A fixed axle carries three wheels abreast inside a rubber track. Distances count outboard from the middle wheel's mid-plane.
- Three bearings, 20 mm bore and 14 mm wide, centred at -62, 0 and +62 mm. Their inner rings stand still.
- Inner support: a boss with a 20 mm bore, from -55 to -7 mm. It fixes the axle endwise.
- Outer support: a bush with a 26 mm bore, from 20 to 48 mm. After the frame is made it may sit a little off along the axle, and must not strain it.
- End plates, 28 mm across with an 8.5 mm hole, press on the end bearings at ±69 mm.
- The axle goes in and out from the outboard side.
- Up to 2,100 N on any one wheel.
- Mud, water; workshop repair. 3,000 a year.

Strength does not set the diameter. With all 2,100 N on the inner wheel, the lever to the middle of the boss is 31 mm: 65 N m, or 83 MPa at 20 mm. The bearings' bore decides.

One journal, 25.97 mm across and 48 mm long, fills the space between the middle and outer bearings, and its ends are the shoulders for both. It is longer than the bush and slides in it, so the bush may sit anywhere along it. The screw in the inner end draws the journal against middle bearing, boss and inner bearing, and that clamps the axle. The outer screw only holds the outer bearing.

At 137 mm the axle ends 0.5 mm short of each outer bearing face, so the plates press on the rings and not on the axle. Both ends have M8 threads 20 mm deep.

C45 is turned from both ends. The seats, 19.98 mm, and the journal are then ground between centres.

The part in FreeCAD (millimetres):

```python
"""Axle. z runs outward from the axle's inner end, which lies 68.5 mm inboard of the middle wheel's mid-plane. The inner end screw draws the journal against the middle bearing, the boss and the inner bearing."""

import FreeCAD as App
import Part
from FreeCAD import Vector

WHEEL_ROW = 62
BEARING_BORE = 20
BEARING_W = 14
STACK = 2 * WHEEL_ROW + BEARING_W
AXLE_D, AXLE_L, AXLE_TAP, AXLE_TAP_DEPTH = BEARING_BORE - 0.02, STACK - 1, 8, 20
SPAN = WHEEL_ROW - BEARING_W
BUSH_BORE = 26
AXLE_JOURNAL_D, AXLE_SHOULDER, SHOULDER_EDGE = BUSH_BORE - 0.03, (AXLE_L + BEARING_W) / 2, 0.2  # f6 in the bush's H7
EDGE = 0.5
PITCHES = {3: 0.5, 4: 0.7, 5: 0.8, 8: 1.25, 10: 1.5, 16: 2}


def half_section(*points):
    """The outline (radius, z) of a round piece."""
    corners = [Vector(r, 0, z) for r, z in points]
    return Part.Face(Part.makePolygon(corners + corners[:1]))


def drill_depth(d, depth):
    """How deep the tap drill's full diameter goes under a blind thread."""
    return depth + 3 * PITCHES[d]


def tapped_end(d, depth, face, way):
    """Section of a blind tapped hole that enters the end at z = face; way points into the metal."""
    core, deep = (d - PITCHES[d]) / 2, drill_depth(d, depth)
    points = ((0, 0), (d / 2 + EDGE, 0), (d / 2, EDGE), (d / 2, depth), (core, depth), (core, deep), (0, deep + 0.6 * core))
    return half_section(*[(r, face + way * z) for r, z in points])


axle_r, journal_r = AXLE_D / 2, AXLE_JOURNAL_D / 2
journal_end = AXLE_SHOULDER + SPAN
axle = half_section(
    (0, 0),
    (axle_r - 2 * EDGE, 0),
    (axle_r, 2 * EDGE),
    (axle_r, AXLE_SHOULDER),
    (journal_r - SHOULDER_EDGE, AXLE_SHOULDER),
    (journal_r, AXLE_SHOULDER + SHOULDER_EDGE),
    (journal_r, journal_end - SHOULDER_EDGE),
    (journal_r - SHOULDER_EDGE, journal_end),
    (axle_r, journal_end),
    (axle_r, AXLE_L - 2 * EDGE),
    (axle_r - 2 * EDGE, AXLE_L),
    (0, AXLE_L),
).revolve(Vector(0, 0, 0), Vector(0, 0, 1), 360)
for face, way in ((0, 1), (AXLE_L, -1)):
    hole = tapped_end(AXLE_TAP, AXLE_TAP_DEPTH, face, way)
    axle = axle.cut(hole.revolve(Vector(0, 0, 0), Vector(0, 0, 1), 360))

result = axle
Part.show(result)
```
